Customers lead vacuum hoses down through our robot's hollow tool shaft. At the shaft's top we need a mount for the hose nipple, which has an M12 × 1.75 thread, 12 mm long, under a 17 mm shoulder.

The mount stands on a 3 mm steel bracket that lies on a 31 mm collar. The collar has two M3 threads, 13 mm deep, 24 mm apart and centred on the shaft. The same two screws must hold mount and bracket, and the nipple has to seat fully without touching them. The shaft's bore is 11 mm, and its end is flush with the collar's top. The bracket has a 16.3 mm hole over the shaft and a 3.4 mm hole over each thread.

It all turns and lifts with the tool. Allow for 20 N of hose drag, sideways, at the nipple's top, 33 mm above its shoulder. It is indoors and in plain view. We build 600 robots a year, with one mount on each.

The nipple's thread sets the height: 13.5 mm holds all 12 mm of it and keeps its end off the shaft. The threaded hole goes right through, so hoses pass straight into the bore.

Two M3 × 20 screws go down through the ring and the bracket and reach 6.8 mm into the collar. Their heads sit in counterbores 6 mm across and 3.3 mm deep. Those come to within 9 mm of the axis, and the nipple's shoulder ends at 8.5 mm, so it seats on the flat face.

The ring is 35 mm across, which leaves 2.5 mm of metal outside the counterbores. Hose drag tips ring and bracket on the collar with 20 × 49.5 = 990 N mm; over the 15.5 mm to the collar's rim that is 64 N, shared by two screws.

Aluminium 6061-T6 keeps the moving mass down and holds the thread well. It is turned from bar, drilled and painted.

The part in CadQuery (millimetres):

```python
"""Hose ring."""

import cadquery as cq

CLEAR = {3: 3.4, 4: 4.5, 5: 5.5, 6: 6.6}
LEAD_IN = 0.5


def pairs(*places):
    """Each place, and its mirror image across the x axis."""
    return [(x, side * y) for x, y in places for side in (1, -1)]


COLLAR_HOLES = pairs((0, 12))
HOSE_RING_D = 35
HOSE_RING_H = 13.5
HOSE_THREAD = 12
HOSE_RING_SINK = 3.3

hub = (
    cq.Workplane("XY")
    .circle(HOSE_RING_D / 2)
    .extrude(HOSE_RING_H)
    .faces("<Z or >Z")
    .edges()
    .chamfer(LEAD_IN)
)

result = (
    hub.copyWorkplane(cq.Workplane("XY", origin=(0, 0, HOSE_RING_H)))
    .hole(HOSE_THREAD, HOSE_RING_H)
    .copyWorkplane(cq.Workplane("XY", origin=(0, 0, HOSE_RING_H)))
    .pushPoints(COLLAR_HOLES)
    .cboreHole(CLEAR[3], 6, HOSE_RING_SINK, HOSE_RING_H)
)
```
